A gear motor turns a wafer cassette platform through a sliding-cross coupling. Please design the coupling half on the gearhead's shaft. Heights count along the shaft from the gearhead's mounting face.

- Shaft: Ø8, ends at 32 mm; over its last 12 mm a flat leaves 7 mm across. A boss round its root ends at 3 mm.
- Floating cross: Ø23 web from 28.2 to 31.2 mm. The tenon facing you is 5.94 mm wide and 5 mm high. Leave 0.8 mm between web and hub, without any measuring at assembly.
- A Ø13 opening runs through the cross and on to 37 mm.

The hub is fixed to the shaft at the bench. It then passes through a Ø24 hole with the gear motor and runs in a Ø28 bore, where no tool reaches it. Torque is 1.9 N m at most, either way; above that a clutch slips. We need 150 a year.

The hub has to find its own place on the shaft, so its bore is blind: it is pushed on until the shaft's tip stands on the floor. That tip lies 4.6 mm beyond the hub's face. The floor therefore sits in a Ø11 nose, 6 mm long, which has 1 mm of room all round in the Ø13 opening.

I turn it from 7075 bar, because its small threads must bear the clamping. The body is Ø23, to pass the Ø24 hole. A 1 mm slit on one side and two M3 screws grip the shaft; 1.9 N m / 4 mm asks for 475 N of friction. The screw heads are sunk inside Ø23, clear of the bore they run in. An M4 set screw on the flat backs up the clamp.

Two slots, 6 mm wide and 5 mm deep, take the tenon. Their rounded inner ends lie within the Ø13 opening, so the tenon touches straight flanks only.

The part in build123d (millimetres):

```python
"""Coupling hub. Pushed on until the shaft's tip stands on the floor of its bore, and clamped; a set screw on the flat backs up the clamp.

z = 0 is the hub's face toward the cross, 27.4 mm from the gearhead's mounting face; z rises toward the gearhead.
MOUNT_Z, CLUTCH_Z, CROSS_Z and HUB_Z are heights in the whole platform drive and serve only to place the floor."""

from build123d import *

LEAD_IN = 0.5
MOUNT_Z = 73
COUPLING_D, TENON_W, TENON_H, CROSS_WEB, COUPLING_GAP, HUB_L = 23, 6, 5, 3, 0.8, 23  # a gap on each side of the web
HUB_SCREW_Z = 5
HUB_NOSE_D, HUB_NOSE_L, HUB_SLOT_R = 11, 6, 5.3  # the last to the centres of the slots' inner ends
CLAMP_SLIT = 1
CLAMP_X = -7
CLAMP_Z = (10.5, 18.5)
CLAMP_SEAT_Y = 3
CLAMP_SEAT_D = 6
CLUTCH_Z = 33
CLUTCH_H = 8
SHAFT_D = 8
SHAFT_L = 32
SMALL_M = 3  # clamp screws
HUB_M = 4
CLEAR = {3: 3.4, 4: 4.5, 5: 5.5}
CROSS_Z = CLUTCH_Z + CLUTCH_H + COUPLING_GAP
HUB_Z = CROSS_Z + CROSS_WEB + COUPLING_GAP
HUB_FLOOR_Z = MOUNT_Z - SHAFT_L - HUB_Z  # in the coupling hub, where the shaft's tip stands
UP = (Align.CENTER, Align.CENTER, Align.MIN)
DOWN = (Align.CENTER, Align.CENTER, Align.MAX)
SIDES = (-1, 1)
HUB_THREAD = Pos(COUPLING_D / 2, 0, HUB_SCREW_Z) * Rot(Y=90)  # in the coupling hub
CLAMP_SEATS = [Pos(CLAMP_X, CLAMP_SEAT_Y, z) * Rot(X=-90) for z in CLAMP_Z]  # in the coupling hub


def blind_hole(d, depth):
    Cylinder(d / 2, depth, align=DOWN, mode=Mode.SUBTRACT)


def long_hole(ends, width):
    with BuildSketch() as slot:
        SlotCenterPoint((Vector(ends[0]) + Vector(ends[1])) / 2, ends[1], width)
    return slot.sketch


def rims(part, d, z):
    """The circular edges of that diameter at that height."""
    return [e for e in part.edges().filter_by(GeomType.CIRCLE) if abs(e.radius - d / 2) < 0.001 and abs(e.arc_center.Z - z) < 0.001]


with BuildPart() as hub:
    Cylinder(COUPLING_D / 2, HUB_L, align=UP)
    Cylinder(HUB_NOSE_D / 2, HUB_NOSE_L, align=DOWN)
    with Locations((0, 0, HUB_L)):
        blind_hole(SHAFT_D, HUB_L - HUB_FLOOR_Z)
    chamfer(hub.edges().group_by(Axis.Z)[-1] + rims(hub, HUB_NOSE_D, -HUB_NOSE_L), LEAD_IN)
    with BuildSketch(Plane.XY.offset(TENON_H)):
        add([long_hole([(0, side * HUB_SLOT_R), (0, side * COUPLING_D)], TENON_W) for side in SIDES])
    extrude(amount=-TENON_H - HUB_NOSE_L, mode=Mode.SUBTRACT)
    with Locations((TENON_W / 2, 0, HUB_L)):  # the slit runs on across the floor
        Box(COUPLING_D, CLAMP_SLIT, HUB_L + HUB_NOSE_L, align=(Align.MAX, Align.CENTER, Align.MAX), mode=Mode.SUBTRACT)
    with Locations(*CLAMP_SEATS):
        Cylinder(CLAMP_SEAT_D / 2, COUPLING_D, align=UP, mode=Mode.SUBTRACT)
        blind_hole(CLEAR[SMALL_M], CLAMP_SEAT_Y)
        Hole(SMALL_M / 2)
    with Locations(HUB_THREAD):
        blind_hole(HUB_M, COUPLING_D / 2)

result = hub.part
```
